The sound of this machine comes from one skin, pulled at its centre by a rubbed string. It covers the end of a bamboo tube, 45 mm outside with a 4 mm wall and a rim rounded to 1.5 mm.

Datum: the rim's plane on the tube's axis. The string is 0.6 mm thick, passes through the centre and is knotted inside, behind a glued disc of 12 mm that spreads the knot's pull. It pulls outward with 0.5 to 5 N in play and 12 N at worst. Fork arms stand beside the tube from 33 mm behind the rim, only 1 mm off its surface, so the skin must end before them. Cane is never quite round or to size. Humidity runs from 30 to 65 %, and the skin has to stay taut and be replaceable by the artist. Plan for 12 a year and some spares.

Because no two canes are alike, the skin is shaped on the tube that it will play on. Parchment, an untanned hide 0.5 mm thick, is soaked, pulled over the rim, glued and bound with thread. It shrinks as it dries, which makes it tight without a hoop or screws, and an artist can repeat that by hand.

The skirt runs 20 mm down the tube. That gives about 2,600 mm² for glue and room for the thread, and it ends 13 mm before the fork arms. Over the rim the skin follows the 1.5 mm rounding, so it has no sharp fold.

The hole in the centre is 1 mm, enough to thread a 0.6 mm string. With the disc behind it, 12 N is spread over a 12 mm circle: 12 / (π x 12 x 0.5) = 0.6 MPa of shear. At the bare hole it would be 7.6 MPa.

Parchment slackens in damp air, so the pitch will drift and the pull must be set again.

CAD program (build123d, mm):

```python
"""Membrane."""

from build123d import *

TUBE_D = 45
TUBE_RIM = 1.5
SKIN_T = 0.5
SKIRT = 20
STRING_HOLE = 1
DOWN = (Align.CENTER, Align.CENTER, Align.MAX)


def drum_end(grown, long):
    """The rounded end of the tube, grown all round; its face lies on z = grown."""
    with BuildPart() as end:
        with Locations((0, 0, grown)):
            Cylinder(TUBE_D / 2 + grown, long + grown, align=DOWN)
        fillet(end.edges().group_by(Axis.Z)[-1], TUBE_RIM + grown)
    return end.part


with BuildPart() as skin:
    add(drum_end(SKIN_T, SKIRT))
    add(drum_end(0, SKIRT), mode=Mode.SUBTRACT)
    Hole(STRING_HOLE / 2)

result = skin.part
```
